A sewer robot runs on four wheels along the bottom of round pipes, and needs grip on wet, greasy walls.

- Seat: an aluminium rim 108 mm in diameter and 20 mm wide. Its inner face stands 65 mm from the robot's middle plane, 0.8 mm from the fixed pivot heads that the rear tyres turn past, so nothing may stand inward of it.
- Axle height: 64 mm above a flat surface that touches the tread.
- Pipes: bores of 250 and 300 mm. The wheels stand upright, so the wall meets them at a slant.
- Load: up to about 700 N on one wheel, square to the pipe wall, while the robot is braced and milling. Driving force is up to 375 N, shared by four wheels.
- Sewage, oil mist from an air motor, grit.
- It must not creep on the rim.
- 160 a year.

In the 250 mm pipe the wall leans by asin(85/125) = 43 degrees at the wheel's outer face. A flat tread would touch with its outer corner only. I let the tread fall away outwards on an arc, from the full 128 mm diameter at 8 mm from the inner face to 116 mm at the outer one. A drop of 6 over 12 mm ends at a slope of 53 degrees, steeper than the wall, so the rubber touches the pipe 2 mm inside the outer face, where it is 6 mm thick. In the 300 mm pipe the contact moves 2 mm inward on the same arc.

With the widest line at 5 mm from the inner face, the tyre would touch the 250 mm pipe only 0.25 mm inside its outer face, so half the footprint would be missing and up to 700 N would rest on the thin edge. At 8 mm that edge still stands only 0.3 mm off the wall, so under the full load it bears too, but no longer alone.

The rubber is 10 mm thick at its highest line and 4 mm at the outer edge. The inner shoulder is rounded off by 2 mm.

Nitrile stands the oil and sewage. The tyre is moulded straight onto the rim and bonded as it cures, so drive and side load cannot turn or roll it off. A revolved shape with plain grooves keeps the mould simple.

But a smooth tread does not give the grip that greasy walls call for. Unbraced, the 35 kg robot presses on the 250 mm pipe with about 460 N in all, so a pull of 375 N would take a friction coefficient of 0.8, and smooth rubber on grease gives far less. So the tread has 32 cross grooves, 3 mm wide and 2 mm deep, to cut through the film. Their floors follow the tread, so the mould can still part at the widest line; at the outer edge they leave 2 mm of rubber on the rim. Even then the full 375 N is not to be expected on grease.

The model, in build123d:

```python
"""Tyre. The tread falls away to the outside, to lie in the round of the pipe.

z runs outward along the axle, from the tyre's inner face.
"""

from build123d import *

TYRE_D = 128
WHEEL_W = 20
DISC_D = 108
TREAD = 8  # from the inner face to the widest line of the tyre
GROOVES, GROOVE_W, GROOVE_DEEP = 32, 3, 2  # across the tread, to cut through grease
GROOVE_FLOOR = TYRE_D / 2 - GROOVE_DEEP  # its radius at the widest line

with BuildPart() as groove:  # its floor follows the tread, so that the mould parts at the widest line
    with BuildSketch(Plane.XZ):
        with BuildLine():
            Polyline((GROOVE_FLOOR - 6, WHEEL_W), (TYRE_D / 2 + 1, WHEEL_W), (TYRE_D / 2 + 1, 0), (GROOVE_FLOOR - 2, 0))
            TangentArc((GROOVE_FLOOR, TREAD), (GROOVE_FLOOR - 2, 0), tangent=(0, -1))
            TangentArc((GROOVE_FLOOR, TREAD), (GROOVE_FLOOR - 6, WHEEL_W), tangent=(0, 1))
        make_face()
    extrude(amount=GROOVE_W / 2, both=True)

with BuildPart() as tyre:
    with BuildSketch(Plane.XZ):
        with BuildLine():
            Polyline((TYRE_D / 2 - 6, WHEEL_W), (DISC_D / 2, WHEEL_W), (DISC_D / 2, 0), (TYRE_D / 2 - 2, 0))
            TangentArc((TYRE_D / 2, TREAD), (TYRE_D / 2 - 2, 0), tangent=(0, -1))
            TangentArc((TYRE_D / 2, TREAD), (TYRE_D / 2 - 6, WHEEL_W), tangent=(0, 1))
        make_face()
    revolve(axis=Axis.Z)
    with PolarLocations(0, GROOVES):
        add(groove.part, mode=Mode.SUBTRACT)

result = tyre.part
```
